Two of these hold the front axle of a small robot under its deck, one on each side of the wheel. We need 200 a year.

Take the deck's underside as z = 0 and the wheel's mid-plane as x = 0. The axle is a loose steel dowel, 3 x 45 mm, along x at y = 0, z = -6. Nothing else keeps it from sliding out endways, and it should have at least 0.8 mm of end float in all. The wheel and its spacers need the space up to x = 11.5. The deck is 5 mm thick, with 3.6 mm holes at x = 15 and 23, y = ±12.5, and its edge comes in to x = 29 near the nose.

Each side carries 13 N upward when a hand leans on the robot. The customer fits the part with hand tools.

A blind bore in each block shuts the dowel in without clips. It is 3.05 mm across and 11.4 mm deep, so the two bores and the 23 mm between them give 45.8 mm at full diameter for a 45 mm pin. Behind the drill point 2.7 mm of wall is left.

The axle lies only 6 mm under the deck, so the body is a half-round barrel of 6 mm radius under a 3 mm flange, 15 x 32 mm. The 13 N presses the flange against the deck, so the fastening only has to keep the block in place. Four 3.6 mm holes match the deck's and take two cable ties, one on each side of the barrel.

I print it in ABS with the flange on the bed and the barrel upward, which needs no support, and drill the bore afterwards. A mould would not pay at 200 a year.

The part in build123d (millimetres):

```python
"""Front block. A flange under z = 0 with a half-round barrel along X, and holes for two ties.

Here x = 0 is the middle of the block, 19 mm from the wheel's mid-plane, and the wheel lies toward -X.
The block on the wheel's other side is the same piece, turned half round about Z.
"""

from math import radians, tan
from build123d import *

DECK_Z = 46  # underside of the deck
FRONT_D = 80
FLOAT = 0.4  # end float at each thrust face
LEAD_IN = 0.3  # at bores and shaft ends
DRILL_POINT = 118
TIE_HOLE = 3.6
TIE_ROW = 12.5  # ahead of and behind the front axle
FRONT_TIE_SPAN = 8
FLANGE_T, FLANGE_L, FLANGE_R, FLANGE_EDGE = 3, 32, 3.5, 0.6
BARREL_R, BARREL_EDGE = 6, 0.8
FRONT_BLOCK_X, FRONT_BLOCK_W = 19, 15
FRONT_DROP = DECK_Z - FRONT_D / 2
SLIP_BORE = 3.05  # takes a 3 mm axle
FRONT_AXLE_L = 45  # dowel pin ISO 2338
FRONT_BORE_DEPTH = FRONT_AXLE_L / 2 + FLOAT - (FRONT_BLOCK_X - FRONT_BLOCK_W / 2)
REARWARD = (Align.CENTER, Align.MIN)


def point_depth(d):
    return d / 2 / tan(radians(DRILL_POINT / 2))


with BuildPart() as block:
    with BuildSketch(Plane.YZ):
        with Locations((0, -FRONT_DROP)):
            Circle(BARREL_R)
            Rectangle(2 * BARREL_R, FRONT_DROP, align=REARWARD)
    extrude(amount=FRONT_BLOCK_W / 2, both=True)
    fillet(block.faces().filter_by(Axis.X).edges().filter_by(lambda e: e.center().Z < -0.1), BARREL_EDGE)
    with BuildPart() as flange:
        with BuildSketch():
            RectangleRounded(FRONT_BLOCK_W, FLANGE_L, FLANGE_R)
        extrude(amount=-FLANGE_T)
        fillet(flange.edges().group_by(Axis.Z)[0], FLANGE_EDGE)
    with GridLocations(FRONT_TIE_SPAN, 2 * TIE_ROW, 2, 2):
        Hole(TIE_HOLE / 2)
    # Blind seat; the two blocks shut the axle in between them
    with BuildSketch(Plane.XY.offset(-FRONT_DROP)):
        x, r = -FRONT_BLOCK_W / 2, SLIP_BORE / 2
        Polygon((x, 0), (x + FRONT_BORE_DEPTH + point_depth(SLIP_BORE), 0), (x + FRONT_BORE_DEPTH, r), (x + LEAD_IN, r), (x, r + LEAD_IN), align=None)
    revolve(axis=Axis((0, 0, -FRONT_DROP), (1, 0, 0)), mode=Mode.SUBTRACT)

result = block.part
```
